The contact shaft of a transfer switch needs added inertia to keep it moving through mid-swing. This part supplies a share of it, at one end of the shaft.

Requirements, measured from the shaft's axis:

- Shaft: 12 mm square, which must drive the part without a key.
- Swing: 24.6° each side of the middle position, 34 to 55 ms per transfer.
- Inertia: at least 165 kg mm².
- Axial room: 3.2 mm, between a bush flange and further plates on the same square.
- A flat moulded base lies 37 mm below the axis and must not be touched anywhere in the swing. Upward and sideways there is room to a radius of 55 mm.
- Dry indoor cabinet; 3,000 a year.

Inertia grows with the fourth power of radius, so the disc goes out to 52 mm where there is room. The base is only 37 mm below the axis, so the lower side must be cut away.

Two flats, each 33 mm from the axis, are set 24.6° either side of straight down. At each end of the swing one of them lies parallel to the base, 4 mm above it. The corner between them is 33/cos 24.6° = 36.3 mm out and passes the base with 0.7 mm to spare in mid-swing; that is the tight spot.

In 3 mm steel the plate weighs about 0.16 kg and gives roughly 190 kg mm². DC01 sheet is enough, since only its own inertia loads it. It is laser cut, with a 12.1 mm square hole that slips over the shaft, and zinc plated.

CAD program (CadQuery, mm):

```python
"""Flywheel plate."""

from math import atan2, cos, degrees, radians, sin
import cadquery as cq

PLATE = 3
RUN = 0.05  # play on each side of the shaft's square


def polar(radius, angle, centre=(0, 0)):
    return centre[0] + radius * cos(radians(angle)), centre[1] + radius * sin(radians(angle))


def heading(start, end):
    return degrees(atan2(end[1] - start[1], end[0] - start[0]))


SHAFT_Z = 94
CRANK = (24, 115)
THROW = 55  # turn of the crank that drives the shaft, each side of its dead centre
DRIVE_R = 13.5
CENTRE_ANGLE = heading((0, SHAFT_Z), CRANK)
DRIVE_ANGLE = CENTRE_ANGLE + 180 - THROW
DRIVE_PIN = polar(DRIVE_R, DRIVE_ANGLE, CRANK)
FORK_ANGLE = heading((0, SHAFT_Z), DRIVE_PIN)
SWING = FORK_ANGLE - CENTRE_ANGLE  # of the contact shaft, each side of the middle
SQUARE = 12
FLYWHEEL_R = 52
FLYWHEEL_FLAT = 33

thickness = PLATE

disc = (
    cq.Workplane("YZ")
    .circle(FLYWHEEL_R)
    .rect(SQUARE + 2 * RUN, SQUARE + 2 * RUN)
    .extrude(thickness)
)
for angle in (270 - SWING, 270 + SWING):
    disc = disc.cut(
        cq.Workplane("YZ")
        .transformed(rotate=(0, 0, angle))
        .center(FLYWHEEL_FLAT + FLYWHEEL_R, 0)
        .rect(2 * FLYWHEEL_R, 2 * FLYWHEEL_R)
        .extrude(thickness)
    )

result = disc
```
